This is the show face of a shallow desk drawer, set flush in the front of the case. The opening is 458 mm wide. Measured down from the underside of the desk's top, the next drawer's face begins at 91.5 mm. A 12 mm thick drawer box wall lies behind the part. Through it come two 4 × 25 mm wood screws with 1 mm washers, 149 mm either side of centre and 52 mm down, to hold the part. Two M4 screws for a pull also come through, 16 mm either side of centre and 37.5 mm down, and go on out through the face. A pull of up to 30 N opens the drawer. The air is dry in winter and damp in summer, and the face must never jam or show a screw point. Two go into each desk, or 600 a year.

Seasonal movement decides the gaps. The front is solid oak with its grain running lengthwise, so it moves mainly in height: about 1.5% of 86.5 mm, or 1.3 mm. A gap of 2.5 mm on every side takes that and gives a face of 453 × 86.5 mm.

It is 19 mm thick. The wood screws enter by 12 mm, and their 2.8 mm pilots are 14 mm deep, which leaves 5 mm of oak under the show face. The two pull holes are 4.5 mm in diameter and go right through, 35 mm below the upper edge.

The piece is routed from planed oak and drilled. A 0.5 mm chamfer round the face breaks the edges, yet is small enough that the gaps still look narrow.

CAD program (CadQuery, mm):

```python
"""Upper front. Z = 0 is its upper edge, 2.5 mm below the underside of the desk's top; Y = 0 is its show face, and the box wall lies toward +Y."""

import cadquery as cq

HEIGHT = 787
LEFT = -1
RIGHT = 1
HANDS = (LEFT, RIGHT)
PANEL = 19
BAY_W = 458
UNDER_TOP = HEIGHT - PANEL


class Screw:
    def __init__(self, d, length, head, clearance, pilot):
        self.d, self.length, self.head = d, length, head
        self.clearance, self.pilot = clearance, pilot


FRONT_SCREW, PULL_SCREW = Screw(4, 25, 8, 5.5, 2.8), Screw(4, 60, 8, 4.5, 3.3)
GAP, FRONT_T, FRONT_EASE, SHALLOW_H = 2.5, 19, 0.5, 86.5
BOX_T = 12
BOX_DROP, UPPER_DROP = 14, 24  # from the fronts' top edges down to the rims of their boxes; this drawer has the second
FLOOR_T = 6
FLOOR_UP = 6
FRONT_SCREW_IN = 80  # from the side of the opening
SLIDE_T = 13
PULL_DROP = 35
POST_XS = (-16, 16)


class Drawer:
    """One size of drawer: its opening's width, its front's top edge and height, and the depth inside."""

    def __init__(self, opening, top, front_h, inside_h, drop=BOX_DROP, stagger=0):
        self.opening, self.top, self.front_h = opening, top, front_h
        self.inside_w = opening - 2 * (SLIDE_T + BOX_T)
        self.box_h = FLOOR_UP + FLOOR_T + inside_h
        self.box_z = top - drop - self.box_h / 2
        self.slide_z = self.box_z - stagger
        self.floor_z = FLOOR_UP - self.box_h / 2
        self.pull_z = top - PULL_DROP
        self.screw_xs = [hand * (opening / 2 - FRONT_SCREW_IN) for hand in HANDS]


UPPER = Drawer(BAY_W, UNDER_TOP - GAP, SHALLOW_H, 39, UPPER_DROP)

drawer = UPPER
pilots = [(x, drawer.box_z - drawer.top) for x in drawer.screw_xs]

front = (
    cq.Workplane("XY")
    .box(drawer.opening - 2 * GAP, FRONT_T, drawer.front_h, centered=(True, False, False))
    .translate((0, 0, -drawer.front_h))
    .faces("<Y")
    .edges()
    .chamfer(FRONT_EASE)
    .copyWorkplane(cq.Workplane("XZ"))
    .pushPoints([(x, -PULL_DROP) for x in POST_XS])
    .hole(PULL_SCREW.clearance, FRONT_T)
    .copyWorkplane(cq.Workplane("XZ", origin=(0, FRONT_T, 0)))
    .pushPoints(pilots)
    .circle(FRONT_SCREW.pilot / 2)
    .cutBlind(FRONT_SCREW.length - BOX_T + 1)
)

result = front
```
